The camera column of a fire robot turns just over half a turn each way above a fixed base, and this part closes its lower end and joins it to the pan shaft. Measured from the column's end face, the base's top, 139 mm across, is 12 mm below; the column is 133 mm outside and 115 mm inside, bored out to 117 mm for the first 8 mm, with four M4 threads on a 125 mm circle at 45°, and the shaft, 29.97 mm across, comes up through the middle to a 56 mm flange that rests 7 mm above that face, with four M5 screws on a 44 mm circle that reach 10 mm below the flange. It must keep hose jets out, pass 24 N m, and stand a knock of 530 N that acts 170 mm up the column; we build 120 a year.

Turned from a sawn slug of 304, this is a disc with a pilot, so that one piece centres, seals and carries.

The disc is 10 mm thick and fills the 12 mm above the base but for 2 mm of running gap. At 144 mm across it overhangs the base by 2.5 mm all round, so water drips past the gap.

The pilot is 116.9 mm across and 7 mm high, which brings its top to the shaft's flange. A groove of 112.2 mm leaves 2.4 mm for a 3 mm O-ring, a squeeze of a fifth. The 30 mm bore centres the shaft.

The knock bends the joints with 530 N × 0.17 m = 90 N m. That puts about 0.4 kN on the most loaded M4 screw and 1.1 kN on the most loaded M5, both well within stainless screws. The M5 threads are blind, so no water climbs through them. It can still climb between the shaft and its bore, where there is no O-ring, so the shaft's flange must be bedded in sealant when it is screwed down. The M4 heads are countersunk from below, because they pass over the base.

CAD program (CadQuery, mm):

```python
"""Column floor. z is measured up from the ground: the column's end face lies at z = 924, and the pilot points up."""

import cadquery as cq

PITCH = {3: 0.5, 4: 0.7, 5: 0.8, 6: 1, 8: 1.25, 10: 1.5, 16: 1.5, 20: 1.5}  # M16 and M20: cable entry threads
CLEAR = {3: 3.4, 4: 4.5, 5: 5.5, 6: 6.6, 8: 9, 10: 11}
SINK = 2.24  # ISO 10642 head, in thread diameters
COLUMN_D = 133
COLUMN_BORE = 117
BASE_TOP = 912
COLUMN_Z = 924
COLUMN_BOLT_R = (COLUMN_D + COLUMN_BORE) / 4
PILOT_L = 7


def tapped(points, size, depth):
    """Blind threads, drilled three pitches deeper."""
    return points.cboreHole(size - PITCH[size], size, depth, depth + 3 * PITCH[size])


def sunk(points, size):
    """Holes for countersunk screws."""
    return points.cskHole(CLEAR[size], SINK * size, 90)


def pilot(body, bore, z):
    """A cap's pilot with its O-ring groove, from the root at z to the tip."""
    d, groove = bore - 0.1, bore - 4.8
    ring = cq.Workplane("XY", origin=(0, 0, z + 1)).circle(bore / 2).circle(groove / 2).extrude(4)
    return (
        body.faces(">Z").workplane().circle(d / 2).extrude(PILOT_L)
        .faces(">Z").edges().chamfer(0.5)
        .cut(ring)
    )


def make_column_floor():
    floor = (
        cq.Workplane("XY", origin=(0, 0, BASE_TOP + 2))
        .circle(144 / 2).extrude(COLUMN_Z - BASE_TOP - 2)
        .edges("%CIRCLE").chamfer(1)
    )
    floor = pilot(floor, COLUMN_BORE, COLUMN_Z)
    floor = (
        floor.faces(">Z").workplane().hole(30)
        .edges(cq.selectors.RadiusNthSelector(0)).chamfer(0.5)
    )
    floor = tapped(floor.faces(">Z").workplane().polarArray(22, 0, 360, 4), 5, 12)
    return sunk(floor.faces("<Z").workplane().polarArray(COLUMN_BOLT_R, 45, 360, 4), 4)


result = make_column_floor()
```
